The back of a bench microplate sealer closes the case and carries its electrical units inside. x is from the centre line, y from the machine's front, z from the bench.

- Side walls: inner faces x ±84, M3 screws at y 355, z 108 and 222; their edges rise at y 366 to z 237.7, then lean forward to y 262, z 325
- The left wall is 1 mm thicker inward above z 303
- Roof: underside z 325, inner bend radius 2 mm
- Base: rear face y 364.5, M3 threads at x ±55, z 16
- Units, centred at (x, z): C14 inlet, body 27 x 47 mm, (48, 62), M3 at ±20 across; supply, 200 g, (−39, 66), M3 at ±27.5 across; relay (52, 140), M4 at ±23.8 upright; 60 mm fan (48, 202); circuit board (−31, 165), M3 at ±43, ±45
- Five earth leads, separately fastened
- No finger may reach the fan
- 1,000 a year

Many holes and few bends suit laser-cut sheet. I use 1.5 mm DC01 steel, powder-coated, with bare metal left for the earth contacts.

One sheet runs up the back, leans forward at 40° to the horizontal and ends in a 14 mm lip under the roof, so there is no joint at the knee. The lip stops at x ±81, clear of the roof's bends. The slope's upper left edge is cut back 1 mm for the thicker wall.

Side flanges 18 mm deep meet the walls. The sheet would hold only three turns of an M3 thread, so the flanges, inlet and board get clinched nuts or standoffs in 4.2 mm holes.

The inlet's opening is 27.5 x 47.5 mm, which leaves 0.25 mm a side. Nine slots, 3 mm wide, form the fan's grille and keep fingers from the blades. Five 4 mm holes at z 101 take a stud for each earth lead, so undoing one leaves the others tight.

The part in build123d (millimetres):

```python
"""Rear panel."""

from math import cos, radians, sin, tan
from build123d import *

def grid(xs, ys):
    return [(x, y) for x in xs for y in ys]


def four(x, y, about=(0, 0)):
    return grid((about[0] - x, about[0] + x), (about[1] - y, about[1] + y))


def pair(x, about=(0, 0)):
    return [(about[0] - x, about[1]), (about[0] + x, about[1])]


SKIRT_Z = 10
CASE_W, CASE_TOP, TOP_END, COVER_T = 170, 326, 262, 1
BEND_R, SHEET_T, FOOT_H, BACK_Y, BACK_SLOPE = 2, 1.5, 25, 366, 40
INSIDE_X = CASE_W / 2 - COVER_T
BASE_TOP = FOOT_H + SHEET_T
KNEE_Z = CASE_TOP - COVER_T - (BACK_Y - TOP_END) * tan(radians(BACK_SLOPE))
SLOPE_L = (BACK_Y - TOP_END) / cos(radians(BACK_SLOPE))
BACK = Plane.XZ.offset(-BACK_Y)
SLOPE = Plane((0, BACK_Y, KNEE_Z), (1, 0, 0), (0, -sin(radians(BACK_SLOPE)), -cos(radians(BACK_SLOPE))))
SEAM_Z = SKIRT_Z + 6
BACK_SCREWS = pair(55, (0, SEAM_Z))
FLANGE_SCREWS = grid([BACK_Y - 11], (108, 222))
VENT = (3, 36)
EARTH_STUDS = grid(range(70, -35, -26), [101])
INLET_AT, INLET_CUT, INLET_PITCH = (48, 62), (27.5, 47.5), 40
SUPPLY_AT, SUPPLY_PITCH, RELAY_AT, RELAY_PITCH = (-39, 66), 55, (52, 140), 47.6
MAIN_AT = (-31, 165)
MAIN_HOLES = four(43, 45)
FAN_AT = (48, 202)
FAN_PITCH = 50
RELAY_STUDS = [(RELAY_AT[0], RELAY_AT[1] + s * RELAY_PITCH / 2) for s in (-1, 1)]
CLEAR = {3: 3.4, 4: 4.5}
CLINCH_HOLE = {3: 4.2, 4: 5.4}
UP = (Align.CENTER, Align.CENTER, Align.MIN)
CENTRE, CUT = [(0, 0)], Mode.SUBTRACT


def rod(d, z0, z1, at=CENTRE, on=Plane.XY, mode=Mode.ADD):
    with Locations(on.offset(z0)), Locations(*at):
        Cylinder(d / 2, z1 - z0, align=UP, mode=mode)


def bore(d, z0, z1, at=CENTRE, on=Plane.XY):
    rod(d, z0, z1, at, on, CUT)


def block(w, l, z0, z1, at=CENTRE, on=Plane.XY, r=0, mode=Mode.ADD):
    with BuildSketch(on.offset(z0)) as outline, Locations(*at):
        RectangleRounded(w, l, r) if r else Rectangle(w, l)
    extrude(outline.sketch, z1 - z0, dir=on.z_dir, mode=mode)


def slots(w, length, z0, z1, at, on=Plane.XY, turn=0):
    with BuildSketch(on.offset(z0)) as outline, Locations(*at):
        SlotOverall(length, w, rotation=turn)
    extrude(outline.sketch, z1 - z0, dir=on.z_dir, mode=CUT)


def folded(points, t, on, z0, z1):
    """Sheet bent along a line of corners; the metal lies to the left of the line."""
    with BuildSketch(on.offset(z0)) as section:
        with BuildLine():
            Polyline(*points)
            offset(amount=t, side=Side.LEFT, kind=Kind.INTERSECTION)
        make_face()
        for before, corner, after in zip(points, points[1:], points[2:]):
            left = (Vector(corner) - Vector(before)).cross(Vector(after) - Vector(corner)).Z > 0
            fillet(section.vertices().sort_by_distance(corner)[1], BEND_R + t * (not left))
            fillet(section.vertices().sort_by_distance(corner)[0], BEND_R + t * left)
    extrude(section.sketch, z1 - z0, dir=on.z_dir)


x, top, t, flange_z = INSIDE_X, CASE_TOP - COVER_T, SHEET_T, (BASE_TOP + 4, KNEE_Z - 8)
with BuildPart() as p:
    folded([(BACK_Y, SKIRT_Z), (BACK_Y, KNEE_Z), (TOP_END, top), (TOP_END - 14, top)], t, Plane.YZ, 0.3 - x, x - 0.3)
    block(2 * (BEND_R + 1), 36, 0, 20, pair(x, (0, SLOPE_L + 15)), SLOPE, mode=CUT)  # the lip clears the roof's bends
    block(2 * COVER_T + 0.6, 80, 0, t, [(-x, SLOPE_L)], SLOPE, mode=CUT)  # and the slope clears the thicker part of the left wall
    block(2 * (BEND_R + t + 1), flange_z[1] - flange_z[0] + 4, 0, t, pair(x, (0, sum(flange_z) / 2)), BACK, mode=CUT)
    folded([(x, BACK_Y - 18), (x, BACK_Y), (-x, BACK_Y), (-x, BACK_Y - 18)], t, Plane.XY, *flange_z)
    bore(CLINCH_HOLE[3], -x, x, FLANGE_SCREWS, Plane.YZ)
    block(*INLET_CUT, 0, t, [INLET_AT], BACK, 1, CUT)  # IEC 60320 C14 inlet module
    bore(CLINCH_HOLE[3], 0, t, pair(INLET_PITCH / 2, INLET_AT) + four(*MAIN_HOLES[-1], MAIN_AT), BACK)
    bore(CLEAR[3], 0, t, BACK_SCREWS + pair(SUPPLY_PITCH / 2, SUPPLY_AT), BACK)
    bore(4, 0, t, RELAY_STUDS + EARTH_STUDS, BACK)
    bore(5.2, 0, t, four(FAN_PITCH / 2, FAN_PITCH / 2, FAN_AT), BACK)
    for u in range(-24, 25, 6):
        slots(VENT[0], round(2 * (27**2 - u**2) ** 0.5), 0, t, [(FAN_AT[0] + u, FAN_AT[1])], BACK, 90)

result = p.part
```
